Design the sheet from which the 40 mm stator stack of a six-pole servo motor is built; 240,000 sheets go into a year's motors. About the motor's axis, the stack grips inside an 80 mm aluminium bore, surrounds a rotor of 45.6 mm over its band, and holds nine coils in a single layer, each of 53 turns of 0.75 mm wire in 0.25 mm insulation. A 4 mm pin at radius 39.7 mm and 310 degrees locks the stack against 6 Nm, the magnets put about 0.85 T into the air gap, and the field alternates at 265 Hz in a winding that may reach 155 °C.

Nine coils in one layer need 18 slots. At 240,000 sheets a year a progressive die is the clear choice, and its pilot pins keep bore and outside true to each other.

M400-50A, 0.5 mm thick, keeps eddy losses acceptable at 265 Hz without the price of thinner sheet. The bore is 46.4 mm, which leaves 0.4 mm of running gap, and the outside is 80.1 mm for a shrink fit.

The teeth are parallel and 4 mm wide. One slot pitch at the bore is 8.1 mm, so 0.85 T in the gap becomes about 1.7 T in a tooth, close to what the steel carries well. Pear-shaped slots between them end at radius 34.5 mm and leave a 5.5 mm yoke. Their 2.2 mm openings let the wire in.

Three notches of 1.5 mm radius lie behind teeth, where the yoke has most iron. They clock the sheets and take the weld seams. A half-round cut receives the pin.

The part in build123d (millimetres):

```python
"""Stator lamination."""

from math import cos, radians, sin, tan
from build123d import *

STATOR_SEAT_D = 80
LAMINATION_T = 0.5
STATOR_D, STATOR_BORE = STATOR_SEAT_D + 0.1, 46.4
SLOTS, TOOTH_W, SLOT_OPENING = 18, 4, 2.2
SLOT_PITCH = 360 / SLOTS
SLOT_SHOULDER, SLOT_BOTTOM = 24.2, 34.5
SLOT_CENTRE = (SLOT_BOTTOM + TOOTH_W / 2) / (1 + sin(radians(SLOT_PITCH / 2)))
SLOT_R = SLOT_BOTTOM - SLOT_CENTRE
STACK_NOTCHES, STACK_NOTCH_R = 3, 1.5
STACK_PIN_D = 4
STACK_PIN_R, STACK_PIN_ANGLE = 39.7, 310


def slope(angle):
    return tan(radians(angle))


def polar(radius, angle):
    return radius * cos(radians(angle)), radius * sin(radians(angle))


STACK_PIN_POINT = polar(STACK_PIN_R, STACK_PIN_ANGLE)


def slot_half(u, inset=0):
    """Half a slot's width at u from the axis, between parallel teeth."""
    return u * slope(SLOT_PITCH / 2) - (TOOTH_W / 2 + inset) / cos(radians(SLOT_PITCH / 2))


def slot_outline(start, inset=0):
    """A pear-shaped slot from start outward, drawn in by inset."""
    x, y = polar(SLOT_R - inset, 90 + SLOT_PITCH / 2)
    x += SLOT_CENTRE
    with BuildSketch() as slot:
        with BuildLine():
            Polyline((x, y), (start, slot_half(start, inset)), (start, -slot_half(start, inset)), (x, -y))
            ThreePointArc((x, -y), (SLOT_BOTTOM - inset, 0), (x, y))
        make_face()
    return slot.sketch


NOTCH_POINTS = [polar(STATOR_D / 2, SLOT_PITCH / 2 + 360 / STACK_NOTCHES * k) for k in range(STACK_NOTCHES)]

with BuildPart() as lamination:
    with BuildSketch():
        Circle(STATOR_D / 2)
        Circle(STATOR_BORE / 2, mode=Mode.SUBTRACT)
        with PolarLocations(0, SLOTS):
            add(slot_outline(SLOT_SHOULDER), mode=Mode.SUBTRACT)
            Rectangle(SLOT_CENTRE, SLOT_OPENING, align=(Align.MIN, Align.CENTER), mode=Mode.SUBTRACT)
        # Notches behind three teeth clock the laminations and take the stack's weld seams
        with Locations(*NOTCH_POINTS):
            Circle(STACK_NOTCH_R, mode=Mode.SUBTRACT)
        with Locations(STACK_PIN_POINT):
            Circle(STACK_PIN_D / 2, mode=Mode.SUBTRACT)
    extrude(amount=LAMINATION_T)

result = lamination.part
```
